A humanoid robot carries a small rover of 60 N on its back, and someone lifts it on and off by hand. The rover rests on a crosswise skid tube 20 mm thick. That should lie about 110 mm behind the mounting face and 60 mm above the height datum, with support at two places some 145 mm apart, and must not jump out while the robot walks. The mounting face belongs to a 3 mm plate with four 4.5 mm holes, and an M4 thread lies behind each, 46 mm to each side of the middle, at heights of 92 and 176 mm. A fan draws air through vents between 104 and 164 mm high and 28 mm to each side, and these must stay open. The yearly need is 1,000.

Two hooks on a common back plate can be one piece of sheet with two bends, so no joint carries the load. I cut it by laser from 3 mm 5052-H32, which bends well round an inner radius equal to its thickness.

The arms stand 148 mm apart over their outsides. Each slopes down toward a lip at its end, so the tube rolls into the corner by its own weight. The lip rises 32 mm from that corner and ends about 7 mm above the tube.

Each arm carries 30 N. Where it is 50 mm high the lever is 52 mm, and the stress is 30 x 52 / (3.04 x 50² / 6) = 1.2 MPa. Strength is no issue; the thickness is there against sway. Taken as a strip 50 mm high, an arm gives 10 x 102³ / (3 x 70,000 x 50 x 3.04³ / 12) = 0.4 mm under a side push of 10 N.

A window of 64 x 68 mm keeps the vents open. Four 4.5 mm holes take the screws.

Hands pass close by the arms' ends when the rover is lifted on and off, and square corners of 3 mm sheet could cut them. So the three corners at each arm's end are rounded to 5 mm, and all cut edges are deburred before the sheet is bent. The lip's upright side still reaches about 2 mm above the tube before its rounding begins.

The part in CadQuery (millimetres):

```python
"""Cradle. Bent sheet: two hooked arms in which the rover rides.

x points forward: the mounting face lies at x = -95.04, and the arms reach back from it, toward -x. z is the height above the datum.
"""

import cadquery as cq

FAR = 600
METRIC = {2: (0.4, 2.4, 3.8), 2.5: (0.45, 2.9, 4.5), 3: (0.5, 3.4, 5.5), 4: (0.7, 4.5, 7), 5: (0.8, 5.5, 8.5)}
SHELL_WALL = 2.5
FRAME_WEB = (40.5, 43.5)
SHELL_SCREWS = [(way * 46, z) for z in (92, 176) for way in (1, -1)]  # (y, z)
BACK_POST = 40
CARRIER_T = 3.04
CRADLE_T, CRADLE_HALF, CRADLE_RISE = 3.04, 74, (20, 190)
CRADLE_ARM = [(0, 190), (22, 190), (50, 70), (112, 46), (112, 78), (130, 78), (130, 20), (0, 20)]  # (back from the end of the bend, z); that end lies 6.08 behind the mounting face. The rover's skid tube lies in the hook
TIP_R = 5  # of the three corners at each arm's end, which hands pass; all cut edges are deburred before bending

CARRIER_X = -(FRAME_WEB[1] + 6 + SHELL_WALL + BACK_POST)
CARRIER_WINDOW = (-32, 32, 100, 168)  # over the fan's vents


def carrier_holes():
    """The window and the holes for the four screws, reaching back from x = 0."""
    y0, y1, z0, z1 = CARRIER_WINDOW
    window = (
        cq.Workplane("YZ")
        .center((y0 + y1) / 2, (z0 + z1) / 2)
        .rect(y1 - y0, z1 - z0)
        .extrude(-FAR)
        .edges("|X")
        .fillet(8)
    )
    screws = cq.Workplane("YZ").pushPoints(SHELL_SCREWS).circle(METRIC[4][1] / 2).extrude(-FAR)
    return window.union(screws)


t, front, (low, high) = CRADLE_T, CARRIER_X - CARRIER_T, CRADLE_RISE
arm = [(front - 2 * t - back, z) for back, z in CRADLE_ARM]
side = [(front, high), *arm[1:-1], (front, low)]  # the arm's outline, carried forward to the mounting face
tips = [cq.Vector(x, 0, z) for x, z in arm[4:7]]  # the middles of those corners' edges

# The space between the arms, with the bends' inner radius
inside = (
    cq.Workplane("XY", origin=(front - t - FAR, 0, 0))
    .box(FAR, 2 * (CRADLE_HALF - t), FAR, centered=(False, True, False))
    .edges("|Z and >X")
    .fillet(t)
)

cradle = (
    cq.Workplane("XZ")
    .polyline(side)
    .close()
    .extrude(CRADLE_HALF, both=True)
    .edges("|Y")
    .filter(lambda edge: any((edge.Center() - tip).Length < 0.01 for tip in tips))
    .fillet(TIP_R)
    .edges("|Z and >X")
    .fillet(2 * t)
    .cut(inside)
    .cut(carrier_holes())
)

result = cradle
```
